Under the sliding seat pan of a standing wheelchair, a bracket turns the swing of a roller into travel of the pan. The roller is 12 mm in diameter and 7 mm wide, and stands 1 to 8 mm inboard of its lever's face. Its centre moves between 20 and 84 mm below the pan's underside. It pushes along the travel with up to 770 N at 64 mm depth, when the rider hangs in his belt. The pan is 5 mm plate. A ball-rail carriage passes 17.5 mm inboard of the lever's face, and a fixed cross bar lies 13 mm below the pan, its edge 20.5 mm from the roller's centre at one end of travel. Five are made a year.

The roller moves up and down while it pushes sideways, so the bracket is a plate with an upright slot. The slot is 12.1 mm wide, 0.1 more than the roller. Its end centres lie 18 and 92 mm below the pan, just beyond the roller's path.

The hanging part is 30 mm wide, so its straight sides clear the cross bar by 5.5 mm; the 10 mm fillet under the base clears the bar's upper edge by 1.7 mm. The width leaves about 9 mm beside the slot. If one side alone took the push, 770 x 52 = 40 N m over 133 mm³ would be 300 MPa: too much for 6061, but within 7075-T6. The closed lower end makes both sides share it.

The base is 120 mm long to spread the tipping moment over four M5 threads in its edge, and only 10 mm deep, so it passes 3 mm over the bar. The 10 mm plate is laser-cut over size, and the mill finishes outline and slot.

CAD program (build123d, mm):

```python
"""Pan yoke. Hangs under the pan from y = 0; the rocker's roller runs in its slot."""

import math
from build123d import *

def toward(point, length, angle):
    """The place that lies length away from point, at an angle from +x toward +y."""
    return point[0] + length * math.cos(math.radians(angle)), point[1] + length * math.sin(math.radians(angle))


def bearing_to(a, b):
    return math.degrees(math.atan2(b[1] - a[1], b[0] - a[0]))


PLATE = 10
FOLLOWER_D = 12
YOKE_WIDTH, YOKE_BASE, YOKE_SLOT, YOKE_ENDS, YOKE_SCREWS = 30, (120, 10), FOLLOWER_D + 0.1, (18, 92), (-52, -30, 30, 52)  # the slot's ends, under the pan
DOWN = (Align.CENTER, Align.CENTER, Align.MAX)


def boss(centre, radius):
    """A round end for outline(), concentric with a hole."""
    return centre[0], centre[1], radius, True


def outline(corners):
    """A face through corners, counter-clockwise: (x, y), (x, y, fillet radius) or boss()."""
    radii = [c[2] if len(c) == 4 else 0 for c in corners]
    runs = []
    for a, ra, b, rb in zip(corners, radii, corners[1:] + corners[:1], radii[1:] + radii[:1]):
        normal = bearing_to(a, b) - math.degrees(math.acos((ra - rb) / math.dist(a[:2], b[:2])))
        runs.append([toward(a, ra, normal), toward(b, rb, normal), normal + 90])
    for corner, before, after in zip(corners, runs[-1:] + runs, runs):
        if len(corner) == 3:
            cut = corner[2] * abs(math.tan(math.radians(after[2] - before[2]) / 2))
            before[1], after[0] = toward(corner, -cut, before[2]), toward(corner, cut, after[2])
    edges = []
    for (start, end, way), following in zip(runs, runs[1:] + runs[:1]):
        edges.append(Edge.make_line(start, end))
        if math.dist(end, following[0]) > 1e-6:
            edges.append(Edge.make_tangent_arc(end, toward((0, 0), 1, way), following[0]))
    return Face(Wire(edges))


def face_at(origin, normal):
    """A face square to a main axis. Its own x is the piece's x, or the piece's y on a face that looks along x."""
    return Plane(origin, x_dir=(0, 1, 0) if normal[0] else (1, 0, 0), z_dir=normal)


def holes(face, places, diameter, depth=None):
    """Plain holes into a face, through if no depth is given."""
    with Locations(face), Locations(*places):
        if depth:
            Cylinder(diameter / 2, depth, align=DOWN, mode=Mode.SUBTRACT)
        else:
            Hole(diameter / 2)


(length, base), half = YOKE_BASE, YOKE_WIDTH / 2
with BuildPart() as yoke:
    with BuildSketch():
        add(outline([(-length / 2, 0), (-length / 2, -base, 2), (-half, -base, 10), boss((0, -YOKE_ENDS[1]), half), (half, -base, 10), (length / 2, -base, 2), (length / 2, 0)]))
        with Locations((0, -sum(YOKE_ENDS) / 2)):
            SlotCenterToCenter(YOKE_ENDS[1] - YOKE_ENDS[0], YOKE_SLOT, rotation=90, mode=Mode.SUBTRACT)
    extrude(amount=PLATE)
    holes(face_at((0, 0, PLATE / 2), (0, 1, 0)), [(x, 0) for x in YOKE_SCREWS], 5, base)

result = yoke.part
```
